This bush guides the rod of an electric cylinder where it leaves the front cap. The rod is polished stainless, 19.96 mm across, and slides 100 mm at up to 0.35 m/s for 3 million cycles.

The seat in the aluminium cap is a 24 mm bore, 30 mm deep. Measured from its floor, a groove 25.2 mm across runs from 23.8 to 26.8 mm. The floor has a 21 mm opening for the rod. The bush goes in from the open end before the rod does, and must stay put without screws or glue.

A 10 kg tool on the extended rod presses 298 N sideways on the bush. Some grease reaches it, and the air is dry. We build 1,000 a year.

Acetal runs well on polished steel with little grease, and it is springy enough to hold itself in place. The bush is turned from rod, with outside and bore in one chucking so that they stay concentric, and then slit.

It fills the seat: 24 mm outside, 20 mm bore, 30 mm long. That gives 0.04 mm of play on the rod and 298 / (20 x 30) = 0.5 MPa. Wear over 3 million cycles has to be tested.

A bead of 24.8 mm, sloped on its leading side, snaps into the groove. To pass the 24 mm bore it must close by 0.8 mm, about 2.5 mm of circumference, so the slit is 3 mm wide. Once the rod is through, the bush can't close that far again and the bead is locked. The slit also gives the plastic room to swell.

The part in FreeCAD (millimetres):

```python
"""Rod bush."""

import FreeCAD as App
import Part
from FreeCAD import Vector

LEAD_IN = 0.5
EDGE = 0.3
BUSH_D, BUSH_BORE, BUSH_L, BUSH_GAP = 24, 20, 30, 3  # slit, so that it springs in and has room to swell
BUSH_BEAD_D = 24.8
BUSH_BEAD_AT = 24
BUSH_BEAD_W = 2.6


def half_section(*corners):
    """Half of a round piece's section from (radius, z) corners."""
    points = [Vector(0, r, z) for r, z in corners]
    return Part.Face(Part.makePolygon(points + points[:1]))


catch = BUSH_BEAD_AT + BUSH_BEAD_W
# once the rod is through, the bead cannot leave its groove
section = half_section(
    (BUSH_BORE / 2, EDGE),
    (BUSH_BORE / 2 + EDGE, 0),
    (BUSH_D / 2 - LEAD_IN, 0),
    (BUSH_D / 2, LEAD_IN),
    (BUSH_D / 2, BUSH_BEAD_AT),
    (BUSH_BEAD_D / 2, BUSH_BEAD_AT + BUSH_BEAD_W / 2),
    (BUSH_BEAD_D / 2, catch),
    (BUSH_D / 2, catch),
    (BUSH_D / 2, BUSH_L),
    (BUSH_BORE / 2 + LEAD_IN, BUSH_L),
    (BUSH_BORE / 2, BUSH_L - LEAD_IN),
)
bush = section.revolve(Vector(0, 0, 0), Vector(0, 0, 1), 360)
slit = Part.makeBox(BUSH_GAP, BUSH_D / 2, 2 * BUSH_L, Vector(-BUSH_GAP / 2, BUSH_D / 4, -BUSH_L / 2))
bush = bush.cut(slit).removeSplitter()

result = bush
Part.show(result)
```
